A robot's forearm is an open tray full of motors and belts, and this cover closes it indoors to IP20, 300 times a year. From the elbow axis at the rim (x rearward), the rim has 68 mm radius there and 54 mm at the tool shaft, x -355; M4 screws hold the cover at x -293, y ±50.4 and x 22.4, y ±58.3; the tallest motor, 50 mm across, reaches z 133.5 at x -96. A shelf 68 mm wide at z 136.5 carries a 41 mm cable fitting at x 0 and a 22 mm lamp at x -35 through the roof; a ring with a 41.6 mm spigot sits round the tool shaft at z 89; and a 76 x 62 panel, centred at x -217, z 124.5 and falling 13° forward, has M3 screws at ±31 and ±26.5 mm and needs a 64 x 44 opening.

The shape is thin, curved and full of details, so I mould it in one piece, in flame-retardant ABS since it encloses live motors. The wall is 3 mm, or 2 mm at the turret, and the sides have 2.5° of draft.

The roof rises from the nose to 141 mm, which leaves about 3 mm over the tallest motor's front edge and 1.5 mm over the shelf. One opening in it, 62 wide, passes both cable fitting and lamp, so the cover lifts off past them. A turret of 46 mm outside and 42 mm bore surrounds the tool shaft and takes the ring.

The four screws sit at rim level, where the tray has metal, so each gets an upright channel in the side. The channel is 10.5 mm wide at its floor, for a small washer and a key. Front and rear screws are 334 mm apart corner to corner, over which a moulding may stray by about 0.75 mm, so the holes are 4.8.

The panel lies on a flat pad. Four bosses under it take threaded inserts, whose holes are tilted against the mould's pull and are therefore drilled afterwards.

CAD program (FreeCAD, mm):

```python
"""Hood."""

import math
import FreeCAD as App
import Part
from FreeCAD import Vector


def paired(*points):
    """Each point and its twin on the other side."""
    return [(x, side * y) for x, y in points for side in (1, -1)]


OUTER_L = 355
NOSE_R = 54
TAIL_R = 68
TAPER = math.asin((TAIL_R - NOSE_R) / OUTER_L)
NOSE = Vector(-OUTER_L, 0, 0)
HOOD_SCREWS = paired((-293, 50.4), (22.4, 58.3))
HOOD_WALL, HOOD_DRAFT = 3, 2.5
HOOD_ROWS = [(0, -409, 27, -357, 0, 1), (11, -406, 26.5, -356, 0, 1), (22, -401.5, 26, -353, 0, 1), (33, -395, 25, -347, 0, 0.95),
             (44, -386.5, 24, -338, 0, 0.85), (55, -375, 23, -325, 0, 0.7), (66, -359, 23, -309, 0, 0.5), (77, -339, 25, -290, 0, 0.33),
             (88, -314, 28, -268, 0, 0.2), (99, -287, 32, -245, 0, 0.15), (110, -257, 35, -220, 0, 0.12), (120, -227, 38, -193, 0, 0.1),
             (128, -198, 40, -163, 0.4, 0.1), (134, -168, 41, -132, 2, 0.1), (138, -137, 41, -103, 5, 0.1), (140.2, -107, 39, -76, 9, 0.1),
             (141, -76, 36, -48, 14, 0.1)]
HOOD_H = HOOD_ROWS[-1][0]
TURRET_R, TURRET_TOP, TURRET_WALL, TURRET_FLARE = 23, 89, 2, [(23.4, 74), (25.8, 56), (33.5, 38)]  # the flare runs out into the nose: radius, height
CHANNEL_R, CHANNEL_L, CHANNEL_DRAFT = 5.25, 24, 1
CHANNEL_ROUND = 1
SLEEVE_ROUND = HOOD_WALL / 2  # inside, where each channel's sleeve meets the wall
HOOD_HOLE = 4.8  # ISO 273 coarse: the moulding strays by 0.75 between its front and rear screws
USER_PAD, USER_PAD_AT, USER_SLOPE, USER_WINDOW = (82, 68), (-217, 124.5), 13, (64, 44)
USER_SCREWS = paired((-31, 26.5), (31, 26.5))
PANEL_INSERT_D = 4
PANEL_BOSS_R = 4.2
PANEL_BOSS_H = 4.2
OPENING_FRONT = -50
OPENING_R = 31


def outline(*pieces):
    """A wire of lines (two points each) and arcs (three points each)."""
    edges = []
    for piece in pieces:
        points = [Vector(*p) for p in piece]
        curve = Part.Arc(*points) if len(points) == 3 else Part.LineSegment(*points)
        edges.append(curve.toShape())
    return Part.Wire(edges)


def slot(length, r):
    """A slot along x; its first centre is the origin."""
    return outline(((0, -r, 0), (length, -r, 0)),
                   ((length, -r, 0), (length + r, 0, 0), (length, r, 0)),
                   ((length, r, 0), (0, r, 0)),
                   ((0, r, 0), (-r, 0, 0), (0, -r, 0)))


def rounded_rectangle(length, width, r):
    x, y, k = length / 2, width / 2, r * (1 - math.sqrt(0.5))
    return outline(((r - x, -y, 0), (x - r, -y, 0)),
                   ((x - r, -y, 0), (x - k, k - y, 0), (x, r - y, 0)),
                   ((x, r - y, 0), (x, y - r, 0)),
                   ((x, y - r, 0), (x - k, y - k, 0), (x - r, y, 0)),
                   ((x - r, y, 0), (r - x, y, 0)),
                   ((r - x, y, 0), (k - x, y - k, 0), (-x, y - r, 0)),
                   ((-x, y - r, 0), (-x, r - y, 0)),
                   ((-x, r - y, 0), (k - x, k - y, 0), (r - x, -y, 0)))


def hood_section(z, front, half, crease, inset, crown):
    r = TAIL_R - inset - z * math.tan(math.radians(HOOD_DRAFT))
    side = lambda x: Vector(x, r / math.cos(TAPER) + x * math.tan(TAPER), z)
    twin = lambda p: Vector(p.x, -p.y, p.z)
    brow = Vector(front + crown * (NOSE_R - math.sqrt(NOSE_R**2 - half**2)), half, z)
    cheek, rear = side(crease), side(-r * math.sin(TAPER))
    chord = cheek - brow
    belly = (brow + cheek) * 0.5 + Vector(-chord.y, chord.x, 0) * (0.05 + 0.078 * crown)
    return outline((twin(brow), (front, 0, z), brow), (brow, belly, cheek), (cheek, rear),
                   (rear, (r, 0, z), twin(rear)), (twin(rear), twin(cheek)), (twin(cheek), twin(belly), twin(brow)))


def hood_inner_rows():
    """The same sections, one wall further in; the lowest reaches under the rim."""
    rows = []
    for k, (z, front, half, crease, inset, crown) in enumerate(HOOD_ROWS):
        before, after = HOOD_ROWS[max(k - 1, 0)], HOOD_ROWS[min(k + 1, len(HOOD_ROWS) - 1)]
        roof, shoulder = math.atan2(after[0] - before[0], after[1] - before[1]), math.atan2(after[4] - before[4], after[0] - before[0])
        down, back = (HOOD_WALL, 0) if k == len(HOOD_ROWS) - 1 else (HOOD_WALL * math.cos(roof), HOOD_WALL * math.sin(roof))
        rows.append((z - down, front + back, half - 1, crease + back / 3, inset + (HOOD_WALL - down * math.sin(shoulder)) / math.cos(shoulder), crown))
    return rows


USER_PLANE = App.Placement(Vector(USER_PAD_AT[0], 0, USER_PAD_AT[1]), App.Rotation(Vector(0, 1, 0), -USER_SLOPE))


def slope_block(size, top, bottom, radius, flare):
    """A block between two planes parallel to the user panel, which widens downward along the mould's pull."""
    def face(z, more):
        wire = rounded_rectangle(size[0] + 2 * more, size[1] + 2 * more, radius + more)
        return wire.transformed(USER_PLANE.toMatrix()).translated(Vector(0, 0, z))

    more = (top - bottom) * math.tan(math.radians(flare))
    return Part.makeLoft([face(bottom, more), face(top, 0)], True, True)


def channels(wall):
    """The four screw channels; with a wall, the sleeves round them."""
    floor, sections = -HOOD_WALL if wall else HOOD_WALL, []
    for rise in range(0, HOOD_H + 20, 40):
        section = slot(CHANNEL_L, CHANNEL_R + wall + rise * math.tan(math.radians(CHANNEL_DRAFT)))
        sections.append(section.translated(Vector(0, 0, floor + rise)))
    channel = Part.makeLoft(sections, True, False, False, 8)
    if not wall:
        channel = channel.makeFillet(CHANNEL_ROUND, [e for e in channel.Edges if e.CenterOfMass.z < floor + 0.1])
    return [channel.rotated(Vector(0, 0, 0), Vector(0, 0, 1), math.degrees(math.atan2(y, max(x, 0)))).translated(Vector(x, y, 0))
            for x, y in HOOD_SCREWS]


def turret(wall):
    top, flare = (TURRET_R - wall, 0, TURRET_TOP), [(r - wall, 0, z) for r, z in TURRET_FLARE]
    foot, tip = (0, 0, flare[-1][2]), (0, 0, TURRET_TOP)
    profile = outline((flare[-1], foot), (foot, tip), (tip, top), (top, flare[0]), flare)
    funnel = Part.Face(profile).revolve(Vector(0, 0, 0), Vector(0, 0, 1), 360)
    return funnel.rotated(Vector(0, 0, 0), Vector(0, 0, 1), 90).translated(NOSE)


def insert_bosses():
    """Under the user panel's screws, along the mould's pull; each runs out sideways into the wall."""
    bosses = []
    for x, y in USER_SCREWS:
        place = USER_PLANE * App.Placement(Vector(x, y, -PANEL_BOSS_H), App.Rotation(Vector(0, 0, 1), math.copysign(90, y)))
        section = slot(2 * PANEL_BOSS_R, PANEL_BOSS_R).transformed(place.toMatrix())
        bosses.append(Part.Face(section).extrude(Vector(0, 0, HOOD_WALL)))
    return bosses


def opening_section(z, more):
    front, r, corner = OPENING_FRONT - more, OPENING_R + more, 6 + more
    k = corner * (1 - math.sqrt(0.5))
    return outline(((front, r - corner, z), (front, corner - r, z)),
                   ((front, corner - r, z), (front + k, k - r, z), (front + corner, -r, z)),
                   ((front + corner, -r, z), (0, -r, z)),
                   ((0, -r, z), (r, 0, z), (0, r, z)),
                   ((0, r, z), (front + corner, r, z)),
                   ((front + corner, r, z), (front + k, r - k, z), (front, r - corner, z)))


def hood_outside():
    skin = Part.makeLoft([hood_section(*row) for row in HOOD_ROWS], True, False, False, 8)
    skin = skin.fuse(turret(0))
    skin = skin.fuse(slope_block(USER_PAD, 0, -14, 6, 8))
    return skin.cut(channels(0))


def hood_inside():
    """All that the mould's core forms: the room and the openings."""
    room = Part.makeLoft([hood_section(*row) for row in hood_inner_rows()], True, False, False, 8)
    room = room.cut(channels(HOOD_WALL))
    # the edges that rise from the rim where a sleeve meets the wall, just outside the sleeve's round end
    rising = []
    for e in room.Edges:
        foot = min(e.Vertexes, key=lambda v: v.Z)
        if foot.Z < 0 < e.BoundBox.ZMax and any(
                0.15 < math.hypot(foot.X - x, foot.Y - y) - CHANNEL_R - HOOD_WALL < 2 for x, y in HOOD_SCREWS):
            rising.append(e)
    room = room.makeFillet(SLEEVE_ROUND, rising)
    room = room.fuse(turret(TURRET_WALL))
    room = room.fuse(slope_block([v - 2 * HOOD_WALL + 1 for v in USER_PAD], -HOOD_WALL, -14, 3.5, 8))
    room = room.cut(insert_bosses())
    room = room.fuse(slope_block(USER_WINDOW, 0, -2 * HOOD_WALL, 3, 2))
    depth = 2 * HOOD_WALL
    opening = Part.makeLoft([opening_section(HOOD_H, 0),
                             opening_section(HOOD_H - depth, depth * math.tan(math.radians(2)))], True, True)
    room = room.fuse(opening)
    for x, y in HOOD_SCREWS:
        room = room.fuse(Part.makeCylinder(HOOD_HOLE / 2, HOOD_WALL + 1, Vector(x, y, -1)))
    return room


hood = hood_outside().cut(hood_inside())
down = USER_PLANE.Rotation.multVec(Vector(0, 0, -1))
for x, y in USER_SCREWS:
    hood = hood.cut(Part.makeCylinder(PANEL_INSERT_D / 2, PANEL_BOSS_H + 2, USER_PLANE.multVec(Vector(x, y, 0)), down))

result = hood.removeSplitter()
Part.show(result)
```
